Each free front wheel of a small toy vehicle turns with a short axle in a plain ABS bearing, without grease. From the bearing's inner face as datum, the bearing is 10 mm long with a 7.1 mm bore. Outside it come a loose spacer, 4.5 mm long, and then the wheel, 13 mm wide; both have 5.6 mm bores and must turn with the axle. The wheel's bore is tightest 4.5 mm from its inner face. A child fits and removes everything by hand. The worst load is 19 N across the wheel's middle, at which the bearing's bracket unclips from the vehicle. Make 100,000 a year.

Running dry in ABS calls for acetal. A 9 mm head stops the axle at the inner end. A 6.8 mm journal follows, 10.3 mm long, so the spacer stops on its step and leaves 0.3 mm of end play.

The seat beyond is 5.5 mm thick, with two narrow lands 5.69 mm across that grip the 5.6 mm bores. It ends 23 mm from the head, past the wheel's tightest place at 19.3 mm.

The axle is moulded lying down, so the journal needs no draft and runs true over its whole length. Pockets from both sides leave a 1.6 mm web and keep the section thin.

The wheel's middle is 11 mm from the step: 19 x 11 = 209 N mm. The pocketed seat has a section modulus of about 7.5 mm³ in its weak direction, so it sees 28 MPa, within acetal's strength. The gate is in the head.

The part in build123d (millimetres):

```python
"""Stub axle. Along +x from under its head: journal, step, and a seat with two lands for the spacer (bush) and wheel."""

from functools import cache
from build123d import *

P = 7  # pitch of the pockets
EDGE = 5
SHAFT_HOLE = 5.6
GRIP, SLIP = 0.09, 0.1  # the seat's two lands are over the bores' size, the rest of it under
LAND_W = 0.8
LAND_RAMP = 0.5
LEAD = 0.4
BEARING_L = 2 * EDGE
AXLE_PLAY = 0.3
JOURNAL_D, JOURNAL_L = 6.8, BEARING_L + AXLE_PLAY  # the bush stops on its step, which sets the end play
AXLE_L = 23
AXLE_HEAD = (9, 1.5)


def level(z):
    return Plane.XY.offset(z)


def row(count):
    """Places of count pockets along the axle, P apart, about their middle."""
    return [(i - (count - 1) / 2) * P for i in range(count)]


@cache
def lands(bore, start, end):
    """Two narrow lands along x, in the plane z = 0, that grip a bore."""
    r = (bore + GRIP) / 2
    with BuildPart() as part:
        with BuildSketch():
            Polygon((start, 0), (start, r), (end, r), (end + LAND_RAMP, r - GRIP - SLIP), (end + LAND_RAMP, 0), align=None)
        revolve(axis=Axis.X)
        Box(4 * end, 2 * bore, LAND_W, mode=Mode.INTERSECT)
    return part.part


r, (head_d, head_t), pocket = (SHAFT_HOLE - SLIP) / 2, AXLE_HEAD, 5.4
with BuildPart() as part:
    with BuildSketch():
        Polygon((-head_t - 0.1, 0), (-head_t, head_d / 2), (0, head_d / 2), (0, JOURNAL_D / 2), (JOURNAL_L, JOURNAL_D / 2), (JOURNAL_L, r),
                (AXLE_L - LEAD, r), (AXLE_L, r - LEAD), (AXLE_L, 0), align=None)
    revolve(axis=Axis.X)
    add(lands(SHAFT_HOLE, BEARING_L, AXLE_L - 1.5))
    for side in (-1, 1):
        with BuildSketch(level(side * 0.8)):
            with Locations(*[(AXLE_L / 2 + x - 0.3, 0) for x in row(3)]):
                SlotOverall(pocket, 2)
        extrude(amount=side * JOURNAL_D / 2, taper=-1, mode=Mode.SUBTRACT)

result = part.part
```
